A balancing wheel, 105 mm across, has to be fixed to a motor shaft so that it runs true at 3,000 rpm in both directions. The shaft is 4 mm in diameter, with a flat ground 1.5 mm from its axis between 6 and 10 mm ahead of the motor's flange. The wheel's back face lies 11 mm ahead of the flange and has four 2.8 mm holes, evenly spaced on a 12 mm circle; a fixed plate ends 3 mm ahead of the flange. The shaft ends 18 mm ahead of the flange and centres the wheel in a 4.2 mm hole. The motor gives up to 0.06 N m, and a push on the rim tilts the wheel with 2.5 N m. The wheel must come off for service. Two a year, used indoors.

True running decides this piece. I turn it from 6061-T6 aluminium and ream the bore to 4 mm H7 in the same chucking. H7 lets the bore be up to 0.012 mm over size. On a shaft of exactly 4 mm, over the hub's 6 mm length, the rim can then wobble about 0.1 mm at 52.5 mm radius, and each 0.01 mm that the shaft is under size adds 0.09 mm. A printed bore would not hold that. The hub has no spigot, so in its 4.2 mm hole the wheel can also sit 0.1 mm off centre. The 2.8 mm screw holes leave room to shift it by that much: its rim must be set true under a dial gauge before the four screws are tightened, and again after each service.

The 6 mm length fills the space behind the wheel and leaves 2 mm to the fixed plate. The 18 mm diameter gives the wheel a broad face to bear on, and leaves 1.75 mm outside the four M2.5 threads.

An M3 set screw at mid length presses on the shaft's flat, so the drive doesn't depend on friction alone. Its hole lies midway between two of the wheel's screws, with 1.5 mm of metal to each. The bore and the outer edge have 0.3 mm chamfers at both ends, so the hub slides on easily. The four screw holes are drawn without any, and a burr from tapping them would tilt the wheel: they must be countersunk to 3 mm on the wheel's side. The set screw's thread breaks into the bore, so the reamer goes through once more after tapping.

The part in FreeCAD (millimetres):

```python
"""Hub. Its back is z = 0, 5 mm ahead of the motor's flange, and the wheel bears on z = 6."""

import math

import FreeCAD as App
import Part
from FreeCAD import Vector

HUB_D, HUB_LENGTH, HUB_CHAMFER = 18, 6, 0.3
HUB_CIRCLE, HUB_SCREWS, HUB_SCREW_D, HUB_SCREW_ANGLE = 12, 4, 2.5, 15
SET_SCREW_D, SET_SCREW_ANGLE = 3, HUB_SCREW_ANGLE + 45
SHAFT_D = 4

hub = Part.makeCylinder(HUB_D / 2, HUB_LENGTH)
hub = hub.cut(Part.makeCylinder(SHAFT_D / 2, HUB_LENGTH))  # H7 on the 4 mm motor shaft
hub = hub.makeChamfer(HUB_CHAMFER, [e for e in hub.Edges if isinstance(e.Curve, Part.Circle)])

holes = []
for i in range(HUB_SCREWS):
    angle = math.radians(HUB_SCREW_ANGLE + i * 360 / HUB_SCREWS)
    position = Vector(HUB_CIRCLE / 2 * math.cos(angle), HUB_CIRCLE / 2 * math.sin(angle), -1)
    holes.append(Part.makeCylinder(HUB_SCREW_D / 2, HUB_LENGTH + 2, position))

angle = math.radians(SET_SCREW_ANGLE)
holes.append(Part.makeCylinder(SET_SCREW_D / 2, HUB_D, Vector(0, 0, HUB_LENGTH / 2),
                               Vector(math.cos(angle), math.sin(angle), 0)))

result = hub.cut(holes)
Part.show(result)
```
